The deck of a battery cart has a lift-off middle, and each of its cross seams lies above a steel box beam. Coolant that gets past the seam's seal runs over the beam's rounded edge and down its wall, above electrical units. This part catches it there and leads it aside. Measured down from the deck's underside, the wall is flat from 24 mm on, and motor controllers hang on it from 36 mm on. Girders stand at both ends of the beam, 1,250 mm apart; water may fall within 35 mm of either, but nowhere between. There is no load beyond the water. The shop needs 120 a year.

Only a trickle has to be caught, so a stock angle of 20 x 20 x 4 in S235 is enough, sawn square and painted with the frame.

The tip of its level leg is welded to the beam's wall all along, so nothing runs down behind it. The upright leg stands 20 mm out as the lip. With the wall it forms a channel 16 mm wide and 16 deep.

The angle sits from 13 to 33 mm below the deck. Its level leg meets the flat part of the wall, and 3 mm remain above the controllers. The weld therefore goes on top of the leg, inside the channel: on the underside, a fillet of 3 mm throat would reach 4.2 mm down and foul them.

At 1,220 mm long it stops 15 mm short of each girder. Both ends stay open, and the water falls in the permitted strips without a spout.

CAD program (build123d, mm):

```python
"""Gutter. The tip of its level leg is welded to the beam's wall, all along.

x runs along the beam from the gutter's middle, and the wall is at y = 20. z points up from the gutter's underside,
which lies 33 mm below the deck's underside.
"""

from build123d import *

GUTTER_L = 1220
GUTTER_LEG = 20
GUTTER_T = 4


def outline(points, holes=(), corner=0):
    """A flat outline with round holes, given as (diameter, centres)."""
    with BuildSketch() as sketch:
        with BuildLine():
            Polyline(*points, close=True)
        make_face()
        if corner:
            fillet(sketch.vertices(), corner)
        for d, centres in holes:
            with Locations(*centres):
                Circle(d / 2, mode=Mode.SUBTRACT)
    return sketch.sketch


def angle(leg, t):
    return outline([(0, 0), (leg, 0), (leg, t), (t, t), (t, leg), (0, leg)])


with BuildPart() as part:
    extrude(Plane.YZ * angle(GUTTER_LEG, GUTTER_T), GUTTER_L / 2, both=True)

result = part.part
```
